Needed: 100,000 a year of a reduction gear for a miniature servo, running free on a fixed 0.7 mm steel pin and turning at about 1,000 rpm. With z = 0 at the thrust pad under it, it is driven at 4.5 : 1 by a ten-tooth pinion (module 0.14, 25 degrees, profile shift 0.3, tip 1.74 mm) 3.85 mm away at 196 degrees, z = 0.3 to 0.95, whose 4.4 mm wheel starts at z = 0.95; it drives a 34-tooth wheel (module 0.18, 25 degrees, tip 6.46 mm) 4.3 mm away at 0 degrees, z = 0.95 to 1.7, that stands on a 1.8 mm pad, at 2.62 : 1. The deck round it is at z = 0.25 with a 5.6 mm dish in it, the side walls are 3.35 mm from the axis, another gear rests on top at z = 1.85, and stall brings 2.7 mN m on the driving pinion.

The ratio of 4.5 asks for 45 teeth. At module 0.14 that is 6.48 mm over the tips, which just clears the side walls and the neighbour's pad.

Only 0.45 mm of height is left for the teeth between the deck and the wheel above. A plain disc that thin and wide would flex. Inside the teeth the gear is therefore thickened downward by 0.35 mm over a 5.4 mm diameter, and this web runs in the deck's dish. At 0.8 mm it is over five times as stiff in bending as 0.45 mm.

At stall the wheel's teeth take 2.7 / 0.70 = 3.9 N and the pinion's 2.7 x 4.5 / 1.19 = 10.2 N, so the material is glass-filled PA6, moulded in one piece with the pinion. That pinion has 13 teeth, is 2.8 mm over the tips, and keeps 0.67 mm of wall round the bore.

A hub 0.05 mm proud of the pinion carries the gear above at a small radius. The bore has 0.02 mm of play, and the gate is sunk 0.12 mm into the underside.

The part in build123d (millimetres):

```python
"""Second gear. Here z = 0 is the underside of the toothed rim, 0.35 above the thrust pad that the brief measures from."""

import math
from build123d import *

def polar(radius, degrees, about=(0, 0)):
    return about[0] + radius * math.cos(math.radians(degrees)), about[1] + radius * math.sin(math.radians(degrees))


PLAY = 0.05
LEAD_IN = 0.15
MOTOR_CENTRES, SHORT_CENTRES, OUTPUT_CENTRES = 2.66, 3.85, 4.3
MOTOR_ANGLE, SHORT_ANGLE = 153, 196  # of the motor from the short pin, and of the short pin from the gear pin
STAGES = [
    (0.14, 25, 8, 30, 0.35, 1.46, 4.4, MOTOR_CENTRES, MOTOR_ANGLE),
    (0.14, 25, 10, 45, 0.3, 1.74, 6.48, SHORT_CENTRES, SHORT_ANGLE),
    (0.18, 25, 13, 34, 0.4, 2.8, 6.46, OUTPUT_CENTRES, 180),
    (0.2, 27.5, 13, 30, 0.25, 3.06, 6.26, OUTPUT_CENTRES, 0),
    (0.25, 27.5, 10, 24, 0.28, 3.08, 6.48, OUTPUT_CENTRES, 180),
]
TIP_CLEARANCE, BACKLASH = 0.04, 0.02
FLANK_SPARE = 0.1  # modules of involute below the lowest point of contact
RUN = 0.02
GAP = 0.15
HUB_RISE = 0.05
HUB_WALL = 0.2
GATE_RADIUS, GATE_WELL, GATE_SINK = 1.4, 0.8, 0.12  # each wheel's gate is sunk below its face
DECK_TOP = 10.9
PAD = 0.1
SECOND_FACE = 0.45
THIRD_FACE = 0.75
WEB_D, WEB_DROP = 5.4, 0.35  # inside its teeth the second wheel is thicker, and dips into a dish in the deck
SECOND_Z = DECK_TOP + PAD
THIRD_Z = SECOND_Z + SECOND_FACE + GAP
FOURTH_Z = THIRD_Z + THIRD_FACE + GAP
PIN_D = 0.7
HANG = (Align.CENTER, Align.CENTER, Align.MAX)


def involute(angle):
    return math.tan(angle) - angle


def gear_outline(module, alpha, teeth, shift, root, foot, tip, turn):
    """Involute teeth, each flank as one arc from foot to tip, with a full round root; the first tooth points along turn."""
    pitch = module * teeth / 2
    base = pitch * math.cos(alpha)
    thickness = module * (math.pi / 2 + 2 * shift * math.tan(alpha)) - BACKLASH / 2

    def half(radius):
        return math.degrees(thickness / (2 * pitch) + involute(alpha) - involute(math.acos(base / radius)))

    with BuildLine() as tooth:
        flank = ThreePointArc(*[polar(r, half(r)) for r in (foot, (foot + tip) / 2, tip)])
        normal, gap = (flank % 0).rotate(Axis.Z, 90), Vector(polar(1, 180 / teeth))
        rounding = (root * normal.dot(gap) - normal.dot(flank @ 0)) / (1 - normal.dot(gap))
        stem = Line(flank @ 0, gap * (root + rounding) - normal * rounding)
        mirror(about=Plane.XZ)
        Line(flank @ 1, polar(tip, -half(tip)))
        ThreePointArc(stem @ 1, gap * root, Vector((stem @ 1).X, -(stem @ 1).Y).rotate(Axis.Z, 360 / teeth))
    with BuildSketch() as outline:
        make_face([edge.rotate(Axis.Z, turn + 360 * k / teeth) for k in range(teeth) for edge in tooth.edges()])
    return outline.sketch


def stage_outline(stage, wheel):
    """The pinion or the wheel of a stage. Root and foot follow from the other's tip, and the wheel's shift from the centres; a tooth of the pinion faces a gap."""
    module, angle, *counts, shift, pinion_tip, wheel_tip, centres, way = STAGES[stage]
    alpha, tips = math.radians(angle), (pinion_tip / 2, wheel_tip / 2)
    bases = [module * teeth / 2 * math.cos(alpha) for teeth in counts]
    working = math.acos(sum(bases) / centres)
    if wheel:
        shift = (involute(working) - involute(alpha)) * sum(counts) / (2 * math.tan(alpha)) - shift
    own, other = (1, 0) if wheel else (0, 1)
    roll = centres * math.sin(working) - math.sqrt(tips[other] ** 2 - bases[other] ** 2) - FLANK_SPARE * module
    turn = way + (180 / counts[own] if wheel else 180)
    return gear_outline(module, alpha, counts[own], shift, centres - tips[other] - TIP_CLEARANCE, math.hypot(bases[own], roll), tips[own], turn)


def bore(d, z_mouth, z_end, lead_in=LEAD_IN):
    """A round hole along z with a lead-in at its mouth, as a solid to subtract."""
    way = math.copysign(lead_in, z_end - z_mouth)
    with BuildPart() as hole:
        with BuildSketch(Plane.XZ):
            Polygon((0, z_mouth), (d / 2 + lead_in, z_mouth), (d / 2, z_mouth + way), (d / 2, z_end), (0, z_end), align=None)
        revolve(axis=Axis.Z)
    return hole.part


def gate_well(z=0, way=1):
    with BuildPart() as well:
        with Locations((GATE_RADIUS, 0, z)):
            add(bore(GATE_WELL - GATE_SINK, 0, way * GATE_SINK, GATE_SINK / 2))
    return well.part


stage = 1
face = SECOND_FACE
height = FOURTH_Z - SECOND_Z
axle = PIN_D
way = 1
drop = WEB_DROP

along = (0, 0, way)
with BuildPart() as gear:
    extrude(stage_outline(stage, wheel=True), amount=face, dir=along)
    extrude(stage_outline(stage + 1, wheel=False), amount=height - HUB_RISE, dir=along)
    with BuildSketch():
        Circle(axle / 2 + HUB_WALL)
    extrude(amount=height, dir=along)
    if drop:
        Cylinder(WEB_D / 2, drop, align=HANG)
    add(bore(axle + RUN, -drop, way * height, PLAY), mode=Mode.SUBTRACT)
    add(gate_well(-drop, way), mode=Mode.SUBTRACT)

result = gear.part
```
